This cover carries two fans over a finned heat sink on a graphics card and steers their air through the fins.

Datum: the cooler's centre at fin-tip height, x across, y along, z up.
- Fins: x −52.5 to 38, y ±90. The sink's two corners at −x are cut away, left of x −32.5 and beyond y ±80.6.
- Fan axes: y ±48.5. Rotors are 87 mm across, with blades from z 6.5 up.
- Each motor has three ears, 1.2 mm thick, undersides at z 3.8, on a 23.7 mm radius at 0°, 120° and 240° from x. Thread-forming screws 1.8 × 5 mm enter from above.
- The sink has M2.5 threads along x at z −12.2, y ±87.55, entered at x 38 and x −32.5.
- Each motor's wires leave at x −44.5 and run to the corner at −x, −y.

Room: 111 × 245 mm, up to z 14.6. A hand may push with 50 N on the middle or the end. The fins stay below 80 °C. Yearly need: 200,000.

One ABS moulding does the work of cover, fan frame and duct. The wall is 1.8 mm, with 1° of draft outside.

Collars of 90.5 mm leave 1.75 mm round the rotors. Three struts in each opening, 6.5 × 2.5 mm, carry 4.5 mm bosses whose tops meet the motor's ears at z 3.8. The 1.45 mm holes take the thread-forming screws.

Walls 1.2 mm thick at the tips run from the face down to z 0 and shut off most of the room beyond the fins, so less air slips past them. Another at y 0 stiffens the narrow bridge against a thumb. A fence along the left skirt keeps the wires from the blades.

Four tabs, 1.8 mm thick, hang 15.5 mm down to the sink's threads. Their inner faces have draft, which leads them over the sink; their outer faces are upright for the screw heads. Each tab needs a slide in the mould. Facets, knurled panels and raised stripes dress the face.

The model, in FreeCAD:

```python
"""Shroud. Heights count from 24.2 mm below the fin tips, so the brief's z 0 is SKIRT_Z here."""

import math
import FreeCAD as App
import Part
from FreeCAD import Vector

SINK_RIGHT = 38
FINS, FIN_PITCH, FIN_T = 70, 2.6, 0.7  # the heat sink's fins, in a row along y
SINK_END = ((FINS - 1) * FIN_PITCH + FIN_T) / 2
FIN_TOP = 24.2
BOSS_W = 5
BOSS_Y = SINK_END - BOSS_W / 2
RELIEF_X = -32.5
SKIRT_Z, RIDGE_Z, PANEL_Z, COLLAR_Z = FIN_TOP, 39.7, 33.7, 30.7  # heights
WALL, DRAFT, RIB_DRAFT, CROWN = 1.8, 1, 0.6, 4.5
HALF_W, FAR_END, NEAR_END, NOTCH_Y = 53, 107, -113, 98
RIGHT_SIDE = [(37, NEAR_END), (44.5, -106), (HALF_W, -99), (HALF_W, 88)]
OUTLINE = [*RIGHT_SIDE, (41, FAR_END), (-33.5, FAR_END), (-36.5, NOTCH_Y), (-46.5, NOTCH_Y), *[(-x, y) for x, y in RIGHT_SIDE[::-1]]]
FAN_Y, OPENING_D, COLLAR_T = 48.5, 90.5, 1.5
FANS = [(0, FAN_Y), (0, -FAN_Y)]
CHANNEL = [(11, -116), (14.5, -85), (19, -15), (12.5, 12), (20.5, 85), (16.5, 110)]  # edge of the knurled floor
CHANNEL_BEVEL = 41
KNURL_W, KNURL_L, KNURL_H, KNURL_LAND = 1.6, 3, 0.3, 0.2
FACETS = [  # depth, outline at the face, outline at the floor
    (2.6, [(30, 26.5), (56, -10), (56, 27), (30, 63.5)], [(30, 40), (56, 3.5), (56, 19.5), (30, 56)]),
    (3.5, [(14, -116), (58.5, -116), (40.5, -62), (20, -71)], [(26.5, -116), (48.5, -116), (33.5, -71), (32.5, -71)]),
    (2.5, [(50.5, -104), (58, -104), (58, 10), (53.5, 10), (50, -44)], [(54, -104), (58, -104), (58, 10), (57, 10), (53.5, -44)]),
]
KEEL, KEEL_W, KEEL_DROP = [(14.5, -116), (20.5, -71)], 11.5, 2.3  # beside the near panel the slope ends in a step
CORNER_PAD, CORNER_PAD_H = [(40, 110), (54, 68), (58, 68), (58, 110)], 0.7
STRIPES = [  # ribs of the shroud, each broken by a slanted gap
    [(28, 108), (32.2, 98.2), (37.3, 94.5), (33, 108)],
    [(33.4, 95.8), (47.7, 60.7), (48.5, 61), (37.8, 92.7)],
    [(30, 17), (31, 15), (35, 11.8), (32.3, 19)],
    [(31.5, 12.5), (46.7, -33), (47.5, -32.8), (35.4, 9.6)],
]
STRIPE_H, STRIPE_FLANK = 1, 25
STRUT_W, STRUT_T, LEG_T = 6.5, 2.5, 1.8  # thicknesses
EARS, EAR_CIRCLE = 3, 23.7
MOUNT_D, MOUNT_H, MOUNT_HOLE = 4.5, 3.8, 1.45  # bosses on the struts
SHROUD_SCREW_Z = 12
TAB_T, TAB_W, TAB_H, TAB_HOLE = 1.8, 6.6, 15.5, 3.2  # a tab hangs at each end of the sink's two bosses
TABS = [(x, j * BOSS_Y, way) for j in (1, -1) for x, way in ((SINK_RIGHT, 1), (RELIEF_X, -1))]  # where it bears on the sink, and its outward way
BAFFLE_T, BAFFLE_X, BAFFLE_Y, FENCE_X = 1.2, SINK_RIGHT + 1, 97, -48.6
BAFFLES = [  # walls from the face down to the fins, from x, y to x, y
    (-36, BAFFLE_Y, BAFFLE_X, BAFFLE_Y), (FENCE_X, -BAFFLE_Y, BAFFLE_X, -BAFFLE_Y),  # these close the ends
    (BAFFLE_X, 78, BAFFLE_X, BAFFLE_Y), (BAFFLE_X, -18, BAFFLE_X, 18), (BAFFLE_X, -BAFFLE_Y, BAFFLE_X, -78),  # these close the side beyond the fins
    (FENCE_X, 0, BAFFLE_X, 0),
    (FENCE_X, 4 - FAN_Y, FENCE_X, FAN_Y - 6), (FENCE_X, -BAFFLE_Y, FENCE_X, -FAN_Y - 6),  # these fence the lead in along the left skirt
]
UP = Vector(0, 0, 1)


def slope(angle):
    return math.tan(math.radians(angle))


def polygon(points):
    """A closed outline."""
    return Part.makePolygon([*points, points[0]])


def solid(outlines):
    """A solid, from the outlines of its flat faces."""
    return Part.Solid(Part.Shell([Part.Face(polygon(points)) for points in outlines]))


def loft(lower, upper):
    """A solid with flat sides between two outlines."""
    sides = zip(lower, lower[1:] + lower[:1], upper[1:] + upper[:1], upper)
    return solid([lower, upper, *sides])


def normals(points):
    """The outward normal of each side of a counterclockwise outline."""
    return [Vector(d - b, a - c, 0).normalize() for (a, b), (c, d) in zip(points, points[1:] + points[:1])]


def offset(points, distance):
    """A counterclockwise outline moved outward, its corners kept sharp."""
    out = normals(points)
    moved = []
    for (x, y), m, n in zip(points, out[-1:] + out[:-1], out):
        reach = distance / (1 + m.dot(n))
        moved.append((x + (m.x + n.x) * reach, y + (m.y + n.y) * reach))
    return moved


def crown(points, depth=0):
    """Points on the right half of the shroud's face, or on a plane so far under it."""
    tilt = math.radians(CROWN)
    c, s = math.cos(tilt), math.sin(tilt)
    return [Vector(x * c - depth * s, y, RIDGE_Z - depth * c - x * s) for x, y in points]


def deck(depth):
    """All that lies more than depth under the faceted face."""
    side = HALF_W + 2
    ridge = RIDGE_Z - depth / math.cos(math.radians(CROWN))
    profile = [(0, SKIRT_Z), (side, SKIRT_Z), (side, ridge - side * slope(CROWN)), (0, ridge)]
    end = 2 - NEAR_END
    part = Part.Face(polygon([Vector(x, -end, z) for x, z in profile])).extrude(Vector(0, 2 * end, 0))
    for sink, rim, floor in FACETS:
        part = part.cut(Part.makeLoft([polygon(crown(rim, depth)), polygon(crown(floor, depth + sink))], True, True))
    if depth == 0:
        step = [(0, -0.3), (0, -WALL), (KEEL_W + 1, -2 * KEEL_DROP), (KEEL_W, -KEEL_DROP)]
        part = part.fuse(loft(*[[crown([(x + u, y)], -v)[0] for u, v in step] for x, y in KEEL]))
    pad_top = offset(CORNER_PAD, -CORNER_PAD_H * slope(45))
    part = part.fuse(loft(crown(CORNER_PAD, depth), crown(pad_top, depth - CORNER_PAD_H)))
    sections = []
    for z in (PANEL_Z, RIDGE_Z + 1):
        wider = (z - PANEL_Z) * slope(CHANNEL_BEVEL) + depth * slope(45 - CHANNEL_BEVEL / 2)
        points = [*[(x + wider, y) for x, y in CHANNEL], (-1, CHANNEL[-1][1]), (-1, CHANNEL[0][1])]
        sections.append([Vector(x, y, z - depth) for x, y in points])
    part = part.cut(loft(*sections))
    for stripe in STRIPES if depth == 0 else ():
        flank = (STRIPE_H + 0.3) * slope(STRIPE_FLANK)
        part = part.fuse(loft(crown(offset(stripe, flank), 0.3), crown(stripe, -STRIPE_H)))
    return part.fuse(part.mirror(Vector(0, 0, 0), Vector(1, 0, 0))).removeSplitter()


def envelope(depth):
    """The shroud's outer body, less depth all round."""
    outline = offset(OUTLINE, -depth)
    height = RIDGE_Z - SKIRT_Z
    lean = height * slope(DRAFT)
    out = normals(outline)
    faces, corners = [], []
    for (x, y), m, n in zip(outline, out[-1:] + out[:-1], out):
        foot = Vector(x, y, SKIRT_Z)
        top = foot + UP * height
        if m.cross(n).z > 0:
            tip = top - (m + n) * (lean / (1 + m.dot(n)))
            corners.append((foot, tip, tip, None))
        else:  # the draft rounds an inward corner into a cone
            start, end = top - m * lean, top - n * lean
            middle = top - (m + n).normalize() * lean
            turn = math.degrees(m.getAngle(n))
            faces.append(Part.LineSegment(foot, start).toShape().revolve(foot, Vector(0, 0, -1), turn))
            corners.append((foot, start, end, Part.Arc(start, middle, end).toShape()))
    rim = []
    for (foot, _, tip, arc), (next_foot, next_tip, _, _) in zip(corners, corners[1:] + corners[:1]):
        faces.append(Part.Face(polygon([foot, next_foot, next_tip, tip])))
        if arc:
            rim.append(arc)
        rim.append(Part.LineSegment(tip, next_tip).toShape())
    faces.append(Part.Face(polygon([corner[0] for corner in corners])))
    faces.append(Part.Face(Part.Wire(rim)))
    return Part.Solid(Part.Shell(faces)).common(deck(depth))


def openings(wall=0, bottom=SKIRT_Z):
    """The two fan openings; with a wall, the outsides of their collars."""
    height = RIDGE_Z - bottom
    radius = OPENING_D / 2 + wall + (bottom - COLLAR_Z) * slope(DRAFT)
    return [Part.makeCone(radius, radius + height * slope(DRAFT), height, Vector(x, y, bottom)) for x, y in FANS]


def knurl():
    """Diamonds over the three panels of the channel's floor."""
    w, l = (KNURL_W - KNURL_LAND) / 2, KNURL_L / 2 - KNURL_LAND
    base = [Vector(w, 0, 0), Vector(0, l, 0), Vector(-w, 0, 0), Vector(0, -l, 0)]
    sides = [[a, b, Vector(0, 0, KNURL_H)] for a, b in zip(base, base[1:] + base[:1])]
    diamond = solid([base[::-1], *sides])
    diamonds = []
    for row in range(int(2 * NEAR_END / KNURL_L) + 1, int(2 * FAR_END / KNURL_L)):
        y = row * KNURL_L / 2
        half = next(a + (b - a) * (y - u) / (v - u) for (a, u), (b, v) in zip(CHANNEL, CHANNEL[1:]) if u <= y <= v)
        for x in ((k + row % 2 / 2) * KNURL_W for k in range(-13, 13)):
            if abs(x) + w < half - 0.1 and math.hypot(x, abs(y) - FAN_Y) > OPENING_D / 2 + l + 0.1:
                diamonds.append(diamond.translated(Vector(x, y, PANEL_Z)))
    return diamonds


def at_tabs(z):
    """On each tab's outer face, with x pointing outward."""
    return [App.Placement(Vector(x + way * TAB_T, y, z), App.Rotation(UP, 90 - way * 90)) for x, y, way in TABS]


def tab():
    """Its inner face has draft, which leads it over the sink; its outer face is upright, for the screw's head."""
    sections = []
    for drop in (0, TAB_H):
        t, w = TAB_T - drop * slope(RIB_DRAFT), TAB_W / 2 - drop * slope(DRAFT)
        sections.append([Vector(x, y, -drop) for x, y in ((-t, -w), (0, -w), (0, w), (-t, w))])
    hole = Part.makeCylinder(TAB_HOLE / 2, 4 * TAB_T, Vector(-2 * TAB_T, 0, SHROUD_SCREW_Z - SKIRT_Z), Vector(1, 0, 0))
    return loft(*sections).cut(hole)


def rib(x, y, length, width, turn=0):
    """A rib from the skirt's edge up past the face, thicker towards the face."""
    height = RIDGE_Z - SKIRT_Z
    wider = 2 * height * slope(RIB_DRAFT)
    sections = []
    for z, l, w in ((0, length / 2, width / 2), (height, (length + wider) / 2, (width + wider) / 2)):
        sections.append([Vector(-l, -w, z), Vector(l, -w, z), Vector(l, w, z), Vector(-l, w, z)])
    return loft(*sections).rotated(Vector(0, 0, 0), UP, turn).translated(Vector(x, y, SKIRT_Z))


def struts():
    """The struts of one fan, with their mounting bosses."""
    w, end = STRUT_W / 2, OPENING_D / 2
    a, b = Vector(EAR_CIRCLE, w, SKIRT_Z), Vector(EAR_CIRCLE, -w, SKIRT_Z)
    c, d = Vector(end, -w, SKIRT_Z), Vector(end, w, SKIRT_Z)
    outline = Part.Wire([
        Part.Arc(a, Vector(EAR_CIRCLE - w, 0, SKIRT_Z), b).toShape(),
        Part.LineSegment(b, c).toShape(),
        Part.LineSegment(c, d).toShape(),
        Part.LineSegment(d, a).toShape(),
    ])
    ear = Vector(EAR_CIRCLE, 0, SKIRT_Z)
    strut = Part.Face(outline).extrude(UP * STRUT_T)
    strut = strut.fuse(Part.makeCylinder(MOUNT_D / 2, MOUNT_H, ear))
    strut = strut.cut(Part.makeCylinder(MOUNT_HOLE / 2, MOUNT_H, ear))
    return [strut.rotated(Vector(0, 0, 0), UP, k * 360 / EARS) for k in range(EARS)]


def make_shroud():
    ribs = []
    for x, y in FANS:
        for k in range(EARS):
            turn = k * 360 / EARS
            a = math.radians(turn)
            ribs.append(rib(x + OPENING_D / 2 * math.cos(a), y + OPENING_D / 2 * math.sin(a), 2 * LEG_T, STRUT_W, turn))
    for x0, y0, x1, y1 in BAFFLES:
        ribs.append(rib((x0 + x1) / 2, (y0 + y1) / 2, x1 - x0 + BAFFLE_T, y1 - y0 + BAFFLE_T))
    for x, y, way in TABS:
        ribs.append(rib(x + way * TAB_T / 2, y, TAB_T, TAB_W))

    room = envelope(WALL).cut(openings(COLLAR_T, COLLAR_Z))
    for wall in ribs:
        room = room.cut(wall)

    part = envelope(0).cut(room).cut(openings())
    for x, y in FANS:
        part = part.fuse([strut.translated(Vector(x, y, 0)) for strut in struts()])
    for place in at_tabs(SKIRT_Z):
        hanger = tab()
        hanger.Placement = place
        part = part.fuse(hanger)
    return part.removeSplitter().fuse(knurl())


result = make_shroud()
Part.show(result)
```
